An encoder at the back of a motor needs a watertight lid that also carries its cable receptacle; 20,000 a year. Taking the joint face and shaft axis as datum, and seen from behind, it fits over a 106.96 spigot 4.2 long with an O-ring and takes four M4 screws, one 36 to the left and 59 up and the rest at quarter turns from it, and it must clear a 70 mm circuit board with a plug that reaches 20.4 back, wires out to 51 from the axis, and a 101 × 1.2 steel disc bonded to its inner back. The receptacle, 25.4 square with M2.5 screws on an 18.3 grid and a tail 13.4 across, sits 64.5 above the axis, 29.5 to the right and 13 back, and the whole may reach 43 back.

A cup with a side tower in these numbers suits pressure die casting in A380. One slide forms the tower's top and the passage for the wires.

The inside is 22.5 mm deep. With the 1.2 mm disc on its back, that leaves 0.9 mm over the plug. The back is 3.5 mm thick and the cup's wall about 4 mm, with draft inside and out. Apart from the screw holes, only the joint, the first 5 mm of the bore and the tower's top are machined.

The tower is about 26 mm wide, close to the width of the receptacle's flange. Its passage is a cross, 20.4 mm by 12.6 mm each way. It gives the wires room between the four screws and still leaves 1.6 mm of metal beside each M2.5 thread. The screw flange is 6 mm thick and follows the motor's outline.

CAD program (build123d, mm):

```python
"""Encoder cover."""

import math
from build123d import *

FRAME = 130
HOUSING_L = 102
BARREL_D = 129
RIDGE = 42  # half the width of each flat side
RIDGE_R = 3
CHANNEL_R = 5
BODY_DRAFT = 0.5
STOCK = 0.6
CORNER_SCREW = (36, 59)  # the cover's screws stand at this point mirrored, (-36, 59), and at quarter turns from it
TAP_DRILL = {2.5: 2.05, 3: 2.5, 4: 3.3, 5: 4.2, 6: 5}
PITCH = {2.5: 0.45, 3: 0.5, 4: 0.7, 5: 0.8, 6: 1}
CLEARANCE = {2.5: 2.9, 3: 3.4, 4: 4.5, 5: 5.5}
RECEPTACLE_TAP = 5.5
BRACKET_T = 10
COVER_SPIGOT_L = 4.2
COVER_Z, COVER_L, COVER_FLANGE_T = HOUSING_L + BRACKET_T, 26, 6
COVER_D, COVER_BORE, COVER_BACK_T, COVER_DRAFT = 114, 107, 3.5, 1.5
COVER_RING_D, COVER_RING_H = 119, 1.5
TOWER_X, TOWER_W, TOWER_TOP, TOWER_BLEND = 29.5, 26, 64.5, 2
TOWER_CORE = (20.4, 12.6)
SIGNAL_Z = 125
SIGNAL_HOLES = 18.3
LOW = (Align.CENTER, Align.CENTER, Align.MIN)


def lean(depth, degrees):
    return depth * math.tan(math.radians(degrees))


def four_round(x, y):
    return [(x, y), (-y, x), (-x, -y), (y, -x)]


def grid(across, along):
    return [(i * across / 2, j * along / 2) for i, j in ((-1, -1), (1, -1), (1, 1), (-1, 1))]


COVER_SCREWS = four_round(-CORNER_SCREW[0], CORNER_SCREW[1])


def outline(points, plane=Plane.XY):
    """A face through (u, v) or (u, v, corner radius)."""
    with BuildSketch() as face:
        Polygon(*[p[:2] for p in points], align=None)
        for u, v, radius in (p for p in points if len(p) == 3):
            fillet(face.vertices().sort_by_distance((u, v, 0))[0], radius)
    return plane * face.sketch


def half_section(points):
    """A face through (radius, z), to be revolved about Z."""
    return outline(points, Plane.XZ)


def drilled_depth(thread, depth):
    return round(depth + 1.7 * PITCH[thread], 1)


def blind_thread(thread, depth):
    """Half section of a tapped hole that goes down from z = 0, with the drill's point."""
    core, floor = TAP_DRILL[thread] / 2, drilled_depth(thread, depth)
    return half_section([(0, 0), (thread / 2, 0), (thread / 2, -depth), (core, -depth), (core, -floor), (0, -floor - lean(core, 20))])


def tapped_hole(thread, depth):
    with BuildPart() as hole:
        revolve(blind_thread(thread, depth), Axis.Z)
    return hole.part


def top_plane(y, z=0, x=0):
    """A plane that looks up, its v toward the flange."""
    return Plane((x, y, z), x_dir=(1, 0, 0), z_dir=(0, 1, 0))


def body_length(origin, start, end):
    """The body from start to end, in a piece whose z = 0 lies at origin: a barrel with four flat sides, and bolt channels between them."""
    with BuildPart() as body:
        with BuildSketch(Plane.XY.offset(start)) as section:
            Circle(BARREL_D / 2)
            Rectangle(FRAME - 10, FRAME - 10, mode=Mode.INTERSECT)
            for turn in (0, 90):
                Rectangle(FRAME, 2 * RIDGE, rotation=turn)
            for rank, radius in ((-1, RIDGE_R), (0, CHANNEL_R)):
                fillet(section.vertices().group_by(lambda v: round(Vector(v).length, 2))[rank], radius)
        extrude(amount=end - start)
        draft(body.faces().sort_by(Axis.Z)[1:-1], Plane.XY.offset(-origin), BODY_DRAFT)
    return body.part


def tower_mouth():
    with BuildSketch(top_plane(TOWER_TOP + STOCK, SIGNAL_Z - COVER_Z, TOWER_X)) as mouth:
        for turn in (0, 90):
            Rectangle(*TOWER_CORE, rotation=turn)
        fillet(mouth.vertices(), 1.8)
    return mouth.sketch


def harness_hole():
    """The cored way from the encoder receptacle down into the cover, between its four screws."""
    with BuildPart() as hole:
        extrude(tower_mouth(), amount=-34, taper=1.2)
    return hole.part


def cover_room():
    inner, back = COVER_BORE / 2 - 0.3, COVER_L - COVER_BACK_T
    return half_section([(0, -STOCK), (inner, -STOCK), (inner - lean(back, 2), back, 1.5), (0, back)])


def cover_outside():
    ring_z, top = COVER_FLANGE_T + COVER_RING_H, TOWER_TOP + STOCK
    with BuildPart() as outside:
        # cup and tower, blended into each other; a slide forms the tower's top, which has no draft and so even stock
        with BuildSketch(Plane.XY.offset(-STOCK)) as section:
            Circle(COVER_D / 2 + lean(ring_z + STOCK, COVER_DRAFT))
            with Locations((TOWER_X, 0)):
                Rectangle(TOWER_W + STOCK, top + 2, align=(Align.CENTER, Align.MIN))
            fillet(section.vertices().filter_by(lambda v: 0 < v.Y < top), TOWER_BLEND)
        extrude(amount=COVER_L + STOCK)
        draft(outside.faces().sort_by(Axis.Z)[1:-1], Plane.XY.offset(-STOCK), COVER_DRAFT)
        fillet(outside.faces().sort_by(Axis.Z)[-1].edges().filter_by(lambda e: e.center().Y < top), 1)
        split(bisect_by=top_plane(top), keep=Keep.BOTTOM)
        revolve(half_section([
            (0, 0), (COVER_RING_D / 2 + 0.4, 0), (COVER_RING_D / 2, ring_z, 0.5), (COVER_D / 2 + 0.2, ring_z, 0.8), (COVER_D / 2 - 0.3, ring_z + 2), (0, ring_z + 2)]), Axis.Z)
        add(body_length(COVER_Z, -STOCK, COVER_FLANGE_T))
    return outside.part


def cover_casting():
    with BuildPart() as casting:
        add(cover_outside())
        revolve(cover_room(), Axis.Z, mode=Mode.SUBTRACT)
        add(harness_hole(), mode=Mode.SUBTRACT)
    return casting.part


bore = COVER_BORE / 2
with BuildPart() as cover:
    add(cover_casting())
    revolve(half_section([
        (0, -1), (FRAME, -1), (FRAME, 0), (bore + 0.4, 0), (bore, 1), (bore, COVER_SPIGOT_L + 0.5), (bore - 1, COVER_SPIGOT_L + 1.5), (0, COVER_SPIGOT_L + 1.5)]), Axis.Z, mode=Mode.SUBTRACT)
    with Locations(*COVER_SCREWS):
        Cylinder(CLEARANCE[4] / 2, COVER_FLANGE_T, align=LOW, mode=Mode.SUBTRACT)
    with Locations(top_plane(TOWER_TOP, SIGNAL_Z - COVER_Z, TOWER_X)):
        Box(2 * TOWER_W, 2 * TOWER_W, 2, align=LOW, mode=Mode.SUBTRACT)
        with Locations(*grid(SIGNAL_HOLES, SIGNAL_HOLES)):
            add(tapped_hole(2.5, RECEPTACLE_TAP), mode=Mode.SUBTRACT)

result = cover.part
```
